A furniture dolly for dry indoor use needs its load-bearing board. Four swivel casters are screwed beneath it, and the load stands on top. Datum: the centre of the board.

- Caster axes: x ±177, y ±92 mm. Each has a flat 78 × 62 mm plate with four screws on a 62 × 40 mm rectangle, long side along x.
- Screws: 4.8 mm tapping screws that reach 14.1 mm into the board. They mustn't show on top. A wheel striking a floor strip pulls on one with up to about 100 N.
- On top: four 67 mm pads at x ±172, y ±84 mm, and a 148 × 210 mm label in the middle, long side along y.
- Load: 1,470 N, at worst all on the middle, with the wheels up to 197 mm away along x.
- Outline within 600 × 320 mm; mass up to 2 kg.
- 100,000 a year, at the lowest cost that carries the load.

Bending sets the thickness. With the load in the middle, a 260 mm wide board of 18 mm sees 735 × 197 / (260 × 18² / 6) = 10 MPa, about half of what MDF bears. At 12 mm it would be 23 MPa, which breaks it; at 25 mm the board would weigh about 2.2 kg. MDF is a cheap, flat board that does this, and a dry room lets it stay bare.

The outline is 450 × 260 mm, which leaves 9 mm of board beyond the caster plates at the ends and 7 mm at the sides. The corners have a 20 mm radius, which a router cuts in the same pass as the edges.

The 16 pilot holes are 3.4 mm across, so that the screws cut their own thread. They are 15 mm deep: deeper than the screws reach, with 3 mm of board left above them. All are drilled from the underside, so that one set-up makes the whole piece.

The part in FreeCAD (millimetres):

```python
"""Deck. Origin: the centre of the underside; the top is at z = 18."""

import FreeCAD as App
import Part
from FreeCAD import Vector

DECK_L, DECK_W, DECK_T, DECK_R = 450, 260, 18, 20
PILOT_D, PILOT_DEPTH = 3.4, 15
CORNERS = [(-1, -1), (1, -1), (1, 1), (-1, 1)]
CASTER_X = 177
CASTER_Y = 92
HOLES_X = 62
HOLES_Y = 40
CASTERS = [(sx * CASTER_X, sy * CASTER_Y) for sx, sy in CORNERS]
SCREWS = [(x + sx * HOLES_X / 2, y + sy * HOLES_Y / 2) for x, y in CASTERS for sx, sy in CORNERS]

deck = Part.makeBox(DECK_L, DECK_W, DECK_T, Vector(-DECK_L / 2, -DECK_W / 2, 0))
upright = [e for e in deck.Edges if abs(e.tangentAt(e.FirstParameter).z) > 0.99]
deck = deck.makeFillet(DECK_R, upright)

pilots = [Part.makeCylinder(PILOT_D / 2, PILOT_DEPTH, Vector(x, y, 0)) for x, y in SCREWS]

result = deck.cut(pilots)
Part.show(result)
```
